Each end of a drone's two battery rails must be fixed to a round crossbar. Datum: the crossbar's axis, at the rail's centreline.

- Crossbar: tube of 18 mm, square to the rail and at the same height. It is drilled for M3 at 20 mm either side of the centreline; the screws come through from its far side.
- Rail: square tube, 15 mm outside and 12 mm inside, its end 15.6 mm from the crossbar's axis.
- Load: 115 N down through the rail's end when the towed line snags. The rail must not turn about its own length.
- Outdoors.
- 400 a year.

A block with a plug on one side and a cradle on the other does the job. It is 6061-T6, 11.7 mm thick, so the whole outline is milled from one plate and the plug comes out square.

The plug is 11.7 mm, leaving 0.3 mm in the rail's bore for glue, and 16 mm long, with a chamfered tip. Its square shape keeps the rail from turning. Round reliefs at its root leave no fillet for the rail's side walls to ride up on.

The cradle fits the crossbar's 18 mm curve over a 50 mm length, which spreads the load along the thin tube and steadies the rail sideways. Two M3 threads at 20 mm either side run through the body, with 6 mm of metal behind the cradle's deepest line.

CAD program (CadQuery, mm):

```python
"""Rail saddle. The crossbar's axis is X, and the rail runs along +Y."""

import cadquery as cq

LEG_D = 18
SADDLE_W, SADDLE_BACK, SADDLE_PLUG, SADDLE_PLUG_L, SADDLE_SCREW_X = 50, 15, 11.7, 16, 20
SADDLE_FRONT, SADDLE_RELIEF = 7.2, 2.1


def saddle_outline():
    return (
        cq.Workplane("XY")
        .moveTo(0, SADDLE_FRONT)
        .lineTo(SADDLE_W / 2, SADDLE_FRONT)
        .lineTo(SADDLE_W / 2, SADDLE_BACK)
        .lineTo(SADDLE_PLUG / 2 + 2 * SADDLE_RELIEF, SADDLE_BACK)
        # cutter relief, so that no fillet meets the rail's side walls
        .threePointArc(
            (SADDLE_PLUG / 2 + SADDLE_RELIEF, SADDLE_BACK - SADDLE_RELIEF),
            (SADDLE_PLUG / 2, SADDLE_BACK),
        )
        .lineTo(SADDLE_PLUG / 2, SADDLE_BACK + SADDLE_PLUG_L - 1)
        .lineTo(SADDLE_PLUG / 2 - 1, SADDLE_BACK + SADDLE_PLUG_L)
        .lineTo(0, SADDLE_BACK + SADDLE_PLUG_L)
        .mirrorY()
    )


leg = cq.Workplane("YZ").circle(LEG_D / 2).extrude(SADDLE_W, both=True)
screws = (
    cq.Workplane("XZ")
    .pushPoints([(-SADDLE_SCREW_X, 0), (SADDLE_SCREW_X, 0)])
    .circle(3 / 2)
    .extrude(2 * SADDLE_BACK, both=True)
)

result = saddle_outline().extrude(SADDLE_PLUG / 2, both=True).cut(leg).cut(screws)
```
